An arm swings about a vertical axis under a cast carriage, which rolls on rails but does not turn, and needs a stop at each end of its swing. Both stops sit on one block, which is yours.

Datums are the slew axis and the carriage's flat underside. A cast bar, 60 mm wide, runs out from the hub to 240 mm from the axis; the block goes under it. The arm's dog is a radial blade, 20 mm thick. It must meet a damper at 190 mm radius, 33 mm below the underside, when its centreline is 25 degrees short of the bar's, from either side. Dampers are 50 mm long and 54 in diameter, with an M12 x 16 stud, and push with up to 12 kN. Apart from the dog, rotating parts sweep out to 140 mm radius. Make it for 40 machines a year, indoors.

Each damper must stand square to the dog at contact, or it is pushed sideways. With the dog 25 degrees off the bar, that makes the block a wedge with flanks leaning 25 degrees. Two mitre cuts on a 70 x 60 bar of 6061-T6 give exactly that, so it is sawn and drilled.

Half the blade plus the damper is 60 mm, which puts the block's middle 197.6 mm from the axis and its flanks 26 mm either side of the centreline there. The inner end, at 162.6 mm, clears the rotating parts by 22.6.

Two M12 screws pass up through the block and take the tipping moment. Two 10 mm dowels in the carriage take the blow. Their holes here are 10.1 mm, so that the block slips over both despite up to 0.08 mm of drilling scatter. One dowel may then bear alone: 12 kN / 78.5 mm2 = 153 MPa of shear. The pins are unhardened, to ISO 2338; at their softest, 125 HV, they shear off at about 240 MPa, 1.6 times as much, but yield at about 150. Such a pin may give a little under the full 12 kN, by 0.08 mm at the most; then the other bears too, and 12 kN / 157 mm2 = 76 MPa on average, which is fine.

The model, in CadQuery:

```python
"""Slew stop. A wedge with a damper on each flank, square to the dog's path. x is outward and y up, from the block's middle, which is 197.6 mm from the slew axis and 30 mm under the carriage's underside."""

import math
import cadquery as cq

PITCH = {4: 0.7, 5: 0.8, 6: 1, 8: 1.25, 10: 1.5, 12: 1.75, 16: 2, 20: 1.5, 9.73: 0.907, 13.16: 1.337, 20.96: 1.814}
TAP_DRILL = {5: 4.2, 6: 5, 8: 6.8, 10: 8.5, 12: 10.2, 16: 14, 20: 18.5, 9.73: 8.8, 13.16: 11.8}
CLEAR = {4: 4.5, 5: 5.5, 6: 6.6, 8: 9, 10: 11, 12: 13.5, 16: 17.5}
LEAD_IN = 1
DAMPER = (54, 50, 12, 16)
CARRIAGE_Z = 34
STOP_R, STOP_Z, STOP_WEDGE, STOP_BLOCK, STOP_SCREWS = 190, 1, 25, (70, 60), (-20, 23)  # the dog meets a damper at STOP_R, STOP_WEDGE degrees before the carriage's bar; STOP_Z and CARRIAGE_Z count from a level 34 mm under the carriage's underside
STOP_DOWEL, STOP_DOWELS = (10, 30), [(2, -13), (2, 13)]  # they take the blow, and the screws its moment
STOP_DOWEL_HOLE = 10.1  # the dowels are pressed into the carriage, and the stop slips over both, if their distance is within 0.08 mm of the holes'
DOG_T = 20


def sin(degrees):
    return math.sin(math.radians(degrees))


def cos(degrees):
    return math.cos(math.radians(degrees))


def tan(degrees):
    return math.tan(math.radians(degrees))


def reamed(at, d, through):
    """A reamed hole, down from at, with a countersunk mouth."""
    drill, depth = d - 0.3, through + 2
    return (
        cq.Workplane("XY", origin=at)
        .polyline([
            (0, 0),
            ((d + LEAD_IN) / 2, 0),
            (d / 2, -LEAD_IN / 2),
            (d / 2, -depth),
            (drill / 2, -depth),
            (0, -depth - drill / 2 / tan(59)),
        ])
        .close()
        .revolve(360, (0, 0), (0, 1))
    )


def tapped(at, way, size, deep):
    """A thread, deep long, drilled three pitches further. way points out of the hole."""
    drill, depth = TAP_DRILL[size], deep + 3 * PITCH[size]
    return (
        cq.Workplane(cq.Plane(at, way, (0, 1, 0)))
        .polyline([
            (0, 0),
            (0, size / 2),
            (-deep, size / 2),
            (-deep, drill / 2),
            (-depth, drill / 2),
            (-depth - drill / 2 / tan(59), 0),
        ])
        .close()
        .revolve(360, (0, 0), (1, 0))
    )


STOP_REACH = DOG_T / 2 + DAMPER[1]
STOP_HALF = STOP_R * sin(STOP_WEDGE) - STOP_REACH * cos(STOP_WEDGE)
STOP_MIDDLE = CARRIAGE_Z - STOP_BLOCK[1] / 2
STOP_SEATS = [((0, STOP_Z - STOP_MIDDLE, s * STOP_HALF), (-sin(STOP_WEDGE), 0, s * cos(STOP_WEDGE))) for s in (-1, 1)]  # place, way out

w, h = STOP_BLOCK
flank = [(x, STOP_HALF + x * tan(STOP_WEDGE)) for x in (-w / 2, w / 2)]
stop = (
    cq.Workplane("XZ", origin=(0, h / 2, 0))
    .polyline(flank + [(x, -z) for x, z in flank[::-1]])
    .close()
    .pushPoints([(x, 0) for x in STOP_SCREWS])
    .circle(CLEAR[12] / 2)
    .extrude(h)
)
for x, z in STOP_DOWELS:
    stop = stop.cut(reamed((x, h / 2, z), STOP_DOWEL_HOLE, STOP_DOWEL[1] / 2))
for at, way in STOP_SEATS:
    stop = stop.cut(tapped(at, way, DAMPER[2], DAMPER[3] + 3))

result = stop
```
